- Job: ties a front upright to a rear one in the welded body frame of an exhibition robot, so that the frame doesn't rack when somebody pushes it from the front.
- Neighbours: two steel uprights, 20 mm square, with facing sides 150 apart. It meets both at right angles, on their centre lines.
- Room: it mustn't stand out beyond the uprights' 20 mm width, since brackets and panels pass close by.
- Load: a bending moment of up to 8 N m at each end.
- Indoors, coated together with the frame.
- Four in each robot, 80 a year.

Racking loads the ends in bending, so a thin flat or a tie rod would do little. A closed section as wide as the uprights gives a weld all round and stays flush with them.

I take 20 x 20 x 1.5 square tube in S235, sawn square to 150. Its section modulus is about 600 mm³, so 8 N m gives some 13 MPa. It has no holes or end preparation: at 80 a year, one saw stop makes them all alike, and the cut length then sets the distance between the uprights in the welding jig.

The part in FreeCAD (millimetres):

```python
"""Side tube."""

import FreeCAD as App
import Part
from FreeCAD import Vector

TUBE = 20
BRACE_WALL = 1.5
TUBE_R = 2.5
POST_Y = 85
SIDE_TUBE_L = 2 * POST_Y - TUBE
length = SIDE_TUBE_L
wall = BRACE_WALL


def rounded_bar(size, radius):
    bar = Part.makeBox(size, size, length, Vector(-size / 2, -size / 2, 0))
    upright = [e for e in bar.Edges if e.BoundBox.ZLength > length / 2]
    return bar.makeFillet(radius, upright)


tube = rounded_bar(TUBE, TUBE_R).cut(rounded_bar(TUBE - 2 * wall, TUBE_R - wall))

result = tube
Part.show(result)
```
